One press stroke in nine must cut off a finished sheet, and this ram decides which. A toothed bar above, designed later to suit, normally drops past it; shifted sideways, it drives the ram down by up to 18 mm.

Heights are from the die face, x runs downstream from the ram's centre line, and y is across the strip. Bronze guide faces stand 80 mm apart, from height 30 to 105, in 240 mm lengths centred at y = ±200. The raised ram's underside is at 48; it lands on a bridge at 30. It carries a 40 x 616 mm blade from x = -10 to 30 and a 20 x 600 mm clamping pad centred at x = -23, both with tops at 53. Five M10 screws hold the blade at x = 10 and five M6 screws the pad at x = -23, both rows at y = 0, ±126 and ±252.

At y = ±344, 35 mm springs push up at height 53, up to 700 N each. Inside them, 16 mm shoulder screws stop the ram, their 11 mm high heads bearing at 88. The cut takes 15 kN, downwards, and the pad roughly 10 kN more. Four a year.

Teeth let the press itself do the cutting. The gaps are 20 mm deep, 2 mm more than the stroke, so on ordinary strokes the upper bar enters them without touching the floor. Eleven teeth 26 mm wide stand at 63 mm pitch, with a 35 mm tooth at each end. The 37 mm gaps between the inner teeth give a 26 mm tooth of the bar 5.5 mm of room a side.

The body is 79.98 mm wide, which leaves 0.02 mm of play between the bronze faces, as any rocking changes the blade gap. It is 57 mm tall below the gaps, and at least that height stays guided.

Underneath, a recess 5 mm deep seats blade, pad and springs. Its downstream shoulder backs the blade against the side thrust of the cut. The shoulder screws sit in the end gaps, where their heads stay 8 mm below the tooth tops even at full stroke.

Pre-hardened 42CrMo4 is milled, ground on teeth, flanks and shoulder, then nitrided for sliding. Nitriding swells each face by roughly 0.01 mm, which on two flanks would use up the play, so flanks and shoulder are left 0.05 mm full and ground to size afterwards.

The model, in CadQuery:

```python
"""Toothed ram. Origin under its middle: z = 0 is its underside, at height 48 when it is raised."""

import cadquery as cq


def both(*places):
    """Each place and its twin on the other side of the strip's centre line."""
    return [(x, side * y) for x, y in places for side in (1, -1)]


# size: (pitch, clear, cbore, head, key)
M = {4: (0.7, 4.5, 8, 7, 3), 6: (1, 6.6, 11, 10, 5), 8: (1.25, 9, 15, 13, 6),
     10: (1.5, 11, 18, 16, 8), 12: (1.75, 13.5, 20, 18, 10), 16: (2, 17.5, 26, 24, 14),
     20: (2.5, 22, 33, 30, 17), 24: (3, 26, 40, 36, 19), 36: (4, 39, 58, 54, 27)}
RAM_PLAY = 0.02
PLATE_T, RISER_H, BACKING_T, DIE_T = 40, 90, 25, 45
SHOE_T = 90
SHOE_Z = PLATE_T + RISER_H
SHOE_TOP = SHOE_Z + SHOE_T
DIE_Z = SHOE_TOP + BACKING_T
DIE_TOP = DIE_Z + DIE_T
CUT_W = 790
CUT_X = 965
BLADE_W = 40
BLADE_SEAT = 5
UPPER_BLADE_X = CUT_X + BLADE_W / 2
BRIDGE_T = 30
RAM_STROKE = 18
SIDE_ROOM = 0.5
RAM_X, RAM_W, RAM_T, TOOTH_W, END_TOOTH_W, TOOTH_H, TOOTH_PITCH, TEETH = 975, 80, 57, 26, 35, 20, 63, 11
RAM_L, RAM_Z = CUT_W, DIE_TOP + BRIDGE_T + RAM_STROKE
TOOTH_SIDES = [END_TOOTH_W - RAM_L / 2, *[(k - TEETH // 2) * TOOTH_PITCH + side * TOOTH_W / 2 for k in range(TEETH) for side in (-1, 1)],
               RAM_L / 2 - END_TOOTH_W]
TOOTH_GAPS = list(zip(TOOTH_SIDES[::2], TOOTH_SIDES[1::2]))
PAD_X = CUT_X - 13
PAD_W = 20
SEAT_BAY = (PAD_X - PAD_W / 2 - SIDE_ROOM, CUT_X + BLADE_W)  # the cut presses the blade against its rear flank
SOFT_THREAD = 15
BLADE_SCREW_Y = [k * 2 * TOOTH_PITCH for k in range(-2, 3)]
BLADE_SCREWS = [(UPPER_BLADE_X - RAM_X, y) for y in BLADE_SCREW_Y]
PAD_SCREWS = [(PAD_X - RAM_X, y) for y in BLADE_SCREW_Y]
BOLTS, RAM_HANDLING = both((0, sum(TOOTH_SIDES[-2:]) / 2)), both((0, 4.5 * TOOTH_PITCH))
BOLT_D = 16
BOLT_L = 120
WELL_DEPTH = 32
WELL_Z = DIE_TOP - WELL_DEPTH
UP = (True, True, False)


def tapped(places, size, depth, z=0, way=1):
    """Blind threads from height z, up (way 1) or down (way -1); each is drilled three pitches deeper."""
    pitch = M[size][0]
    start = cq.Workplane("XY", origin=(0, 0, z))
    thread = start.pushPoints(places).circle(size / 2).extrude(way * depth)
    drilled = start.pushPoints(places).circle((size - pitch) / 2).extrude(way * (depth + 3 * pitch))
    return thread.union(drilled)


piece = cq.Workplane("XY").box(RAM_W - RAM_PLAY, RAM_L, RAM_T + TOOTH_H, centered=UP)
for near, far in TOOTH_GAPS:
    piece = piece.cut(cq.Workplane("XY", origin=(0, (near + far) / 2, RAM_T))
                      .box(2 * RAM_W, far - near, 2 * TOOTH_H, centered=UP))

piece = piece.cut(cq.Workplane("XY", origin=(SEAT_BAY[0] - RAM_X, 0, 0))
                  .box(SEAT_BAY[1] - SEAT_BAY[0], RAM_L, BLADE_SEAT, centered=(False, True, False)))

piece = (piece.copyWorkplane(cq.Workplane("XY", origin=(0, 0, RAM_T)))
         .pushPoints(BOLTS)
         .cboreHole(BOLT_D + 0.5, M[16][2], RAM_Z + RAM_T - WELL_Z - BOLT_L))

piece = (piece.cut(tapped(RAM_HANDLING, 12, 16, z=RAM_T, way=-1))
         .cut(tapped(BLADE_SCREWS, 10, BLADE_SEAT + 20))
         .cut(tapped(PAD_SCREWS, 6, BLADE_SEAT + SOFT_THREAD)))

result = piece
```
